This bearing guides one end of a floating magnet cartridge along a polished stainless tube, 23.8 mm across, at up to 400 mm/s. Take the end of the magnet stack as zero. The bearing fits in a sleeve of 33.4 mm bore that ends 16.9 mm from there, where a flat ring with a 26 mm hole backs it. A 24 x 30 x 4.5 mm wiper must sit at that outer end. Grease arrives through a 2.5 mm hole in the sleeve at 6.5 mm, at any angle to the bearing. The stack's outer poles have a 24.6 mm bore and mustn't touch the tube. Up to 300 N of thrust passes endwise through the bearing, and side load is estimated at 30 N. 2,000 a year are needed, for use up to 60 °C.

Acetal slides well on polished stainless and won't scratch it. The bore is 23.9 mm, so the tube has 0.05 mm of play all round, against 0.4 mm at the poles.

The bearing is 33.3 mm across and 16.9 mm long, flush with the sleeve. A 30 mm pocket, 4.5 mm deep, takes the wiper. The rim round it carries the thrust: 300 N on about 135 mm² is 2.2 MPa.

A groove 4 mm wide and 1 mm deep runs round the outside at 6.5 mm, so grease gets in however the bearing is turned in its sleeve. One 2.5 mm cross hole leads to a matching groove round the tube. About 7.4 mm of plain bore remains, and 30 N on 7.4 x 23.8 mm is 0.17 MPa. It is turned from rod and then drilled.

The model, in CadQuery:

```python
"""Tube bearing. z = 0 lies on the stack. Grease passes from the outer groove through a cross hole to the inner one, round the tube."""

import cadquery as cq

LEAD = 0.5  # lead-in chamfer
BREAK = 0.3  # broken edge
MAGNETS, MAGNET_T, POLE_T = 3, 6, 3
PITCH = MAGNET_T + POLE_T
STACK = MAGNETS * PITCH + POLE_T
OUTER_D = 33.3
SLEEVE_L = 63.8
BEARING_L = (SLEEVE_L - STACK) / 2
BEARING_BORE = 23.9
TUBE_WIPER_D, TUBE_WIPER_T = 30, 4.5
GREASE_Z, GREASE_HOLE = 6.5, 2.5  # from the stack
GREASE_GROOVE_W, GREASE_GROOVE_DEEP = 4, 1


def half_section(*points):
    """Half section of a round piece about Z, from (diameter, z) corners."""
    return cq.Workplane("XZ").polyline([(d / 2, z) for d, z in points]).close()


seat = BEARING_L - TUBE_WIPER_T
bearing = half_section(
    (BEARING_BORE + 2 * LEAD, 0),
    (OUTER_D - 2 * LEAD, 0),
    (OUTER_D, LEAD),
    (OUTER_D, BEARING_L),
    (TUBE_WIPER_D + 2 * BREAK, BEARING_L),
    (TUBE_WIPER_D, BEARING_L - BREAK),
    (TUBE_WIPER_D, seat),
    (BEARING_BORE + 2 * LEAD, seat),
    (BEARING_BORE, seat - LEAD),
    (BEARING_BORE, LEAD),
).revolve(360, (0, 0, 0), (0, 1, 0))

for d in (OUTER_D, BEARING_BORE + 2 * GREASE_GROOVE_DEEP):
    groove = (
        cq.Workplane("XY", origin=(0, 0, GREASE_Z))
        .circle(d / 2)
        .circle(d / 2 - GREASE_GROOVE_DEEP)
        .extrude(GREASE_GROOVE_W / 2, both=True)
    )
    bearing = bearing.cut(groove)

grease_hole = cq.Workplane("YZ", origin=(0, 0, GREASE_Z)).circle(GREASE_HOLE / 2).extrude(OUTER_D / 2)

result = bearing.cut(grease_hole)
```
